One flat belt drives three crank spindles in a microplate shaker; each needs this pulley at its foot. The cranks must reach 1,200 rpm. The motor gives 1,100 rpm at a 34 mm pulley.

Zero is the lower face of the spindle's bottom bearing; z is up. The shaft is 7.98 mm thick and ends at z = -11, with a flat 4 mm wide centred at z = -4.5. This part pushes up the bearing's inner ring, 11.5 mm outside; the outer ring stands still.

Screw heads hang to z = -2.4, from 12 mm off the axis outward. The 6 mm belt runs centred at z = -12.5. One spindle also carries a thin slotted disc, bore 18.2 mm, underside at z = -8. A sensor stands 18 mm from the axis below that disc. The floor is at z = -25.

Quantity: 4,500 a year.

The speed sets the rim. At 28 mm the cranks can reach 1,100 x 34 / 28 = 1,336 rpm, which leaves some margin for belt slip. Much above 31 mm they would miss 1,200 rpm.

The pulley is turned from 6061-T6, which machines quickly, takes a thread and needs no coating here. The rim is 9 mm wide for the 6 mm belt. It is crowned, 0.3 mm higher in radius at the middle, so the belt centres itself without flanges.

At the top a 10 mm step, 1 mm high, meets only the bearing's inner ring and keeps the rest off the outer ring.

An 18 mm hub joins it to the rim, passes inside the screw heads and locates the slotted disc, which rests on the rim. All three pulleys are alike, so any of them can take the disc. The hub also gives an M3 set screw 5 mm of thread, over the shaft's flat.

The part in OpenSCAD (millimetres):

```openscad
// Pulley.

$fn = 96;

BORE = 8;
STEP_D = 10;
PULLEY_D = 28;
PULLEY_HUB = 18;
// rim and set screw; heights are from the lower face of the spindle's bottom bearing
RIM_TOP = -8;
RIM_W = 9;
CROWN = 0.3;
GRUB_Z = -4.5;

eps = 0.01;

// An M3 thread along +x for a set screw.
module grub_hole(z, length) {
    translate([0, 0, z])
        rotate([0, 90, 0])
            cylinder(r = 1.5, h = length);
}

rim_d = PULLEY_D;
hub_d = PULLEY_HUB;
bore = BORE;
top = [[BORE / 2, 0], [STEP_D / 2, 0], [STEP_D / 2, -1], [PULLEY_HUB / 2, -1]];

edge = rim_d / 2 - CROWN;
crown_r = (pow(RIM_W / 2, 2) + pow(CROWN, 2)) / (2 * CROWN);
crown_a = asin(RIM_W / 2 / crown_r);
crown_steps = 16;
crown_arc = [
    for (i = [1 : crown_steps - 1])
        let (a = crown_a * (1 - 2 * i / crown_steps))
        [rim_d / 2 - crown_r + crown_r * cos(a), RIM_TOP - RIM_W / 2 + crown_r * sin(a)]
];

module wheel() {
    difference() {
        rotate_extrude()
            polygon(concat(
                [[edge, RIM_TOP - RIM_W], [bore / 2, RIM_TOP - RIM_W]],
                top,
                [[hub_d / 2, RIM_TOP], [edge, RIM_TOP]],
                crown_arc
            ));
        grub_hole(GRUB_Z, hub_d / 2 + eps);
    }
}

wheel();
```
